Someone standing beside a closed valve actuator should see at a glance how far the valve is open. This indicator turns with the output shaft under a round window. Datum: the shaft's upper end.

- Shaft: Ø9.96, with an M4 thread in its end. The top cam lies 3.4 mm below the datum.
- An M4 pan-head screw and a 9 mm wave washer hold the indicator. It must be possible to turn it on the shaft when the valve is set up.
- Window: 37 mm of clear view, with tick marks between radii of 13.5 and 17.5 mm over a quarter turn. The cover's underside is 7.6 mm above the datum.
- It must show which way the valve's disc lies.
- Load: only its own friction. Live 220 V switches sit close by, so it must resist burning.
- Surroundings to 50 °C.
- 3,000 a year.

A round plate of Ø35 nearly fills the 37 mm view, so it hides the cams and gives the mark a plain background. On it stands an arrow, 0.6 mm high, in line with the valve's disc. Its tip is at a radius of 16.5 mm, among the window's ticks. Arrow and tail both start 6 mm from the centre, clear of the 9 mm washer.

Under the plate, a skirt with a 10.2 mm bore centres it on the shaft. The skirt is 3 mm deep and stops 0.4 mm above the top cam. There is no key or flat: the wave washer grips the plate by friction, so a fitter can loosen the screw, line up the arrow and tighten again. The screw hole is 4.5 mm.

I mould it in flame-retardant ABS, because it turns close to live switches. The plate is 2 mm thick and the skirt up to 1.5, thin enough to cool quickly. At three quarters of the plate's thickness, above the usual 60%, the skirt may leave a faint sunk ring in the face round the washer, which does no harm. The skirt tapers so that it leaves the mould. Moulding gives arrow, plate and skirt in one shot. It also gives them one colour, dark grey, and 0.6 mm of relief alone is hard to read through the window at a glance. So the raised tops of arrow and tail are pad-printed white before the part is fitted. Both are flat and at one height, so one pass of the pad prints them, and ABS takes the ink without pretreatment. It is one more operation on each part.

CAD program (build123d, mm):

```python
"""Pointer."""

from collections import namedtuple
from build123d import *

Holes = namedtuple("Holes", "at top d depth")  # places on a face, the face's height, diameter, depth
TOP = Plane.XY
CENTRE = [(0, 0)]
UP = (Align.CENTER, Align.CENTER, Align.MIN)
CUT = Mode.SUBTRACT
CAM_BORE = 10
SHAFT_TOP = 70
DIAL_D, DIAL_T = 35, 2
DIAL_TAP = Holes(CENTRE, SHAFT_TOP, 4, 7.5)


def turned(profile, mode=Mode.ADD):
    with BuildSketch(Plane.XZ) as section:
        Polygon(*profile, align=None)
    revolve(section.sketch, Axis.Z, mode=mode)


def drill(side, *sets):
    for holes in sets:
        with Locations(side.offset(holes.top - holes.depth)), Locations(*holes.at):
            Cylinder(holes.d / 2, holes.depth, align=UP, mode=CUT)


with BuildPart() as pointer:
    hub = CAM_BORE / 2 + 0.1
    turned([(0, 0), (hub, 0), (hub + 0.1, -3), (hub + 1.4, -3), (hub + 1.5, 0), (DIAL_D / 2, 0), (DIAL_D / 2 - 0.02, DIAL_T), (0, DIAL_T)])
    with BuildSketch(TOP.offset(DIAL_T)):  # the arrow lies as the disc does; its top and the tail's are printed white
        Polygon((6, -3), (16.5, -0.4), (16.5, 0.4), (6, 3), align=None)
        with Locations((-11, 0)):
            Rectangle(10, 2)
    extrude(amount=0.6)
    drill(TOP, Holes(CENTRE, DIAL_T, DIAL_TAP.d + 0.5, DIAL_T))

result = pointer.part
```
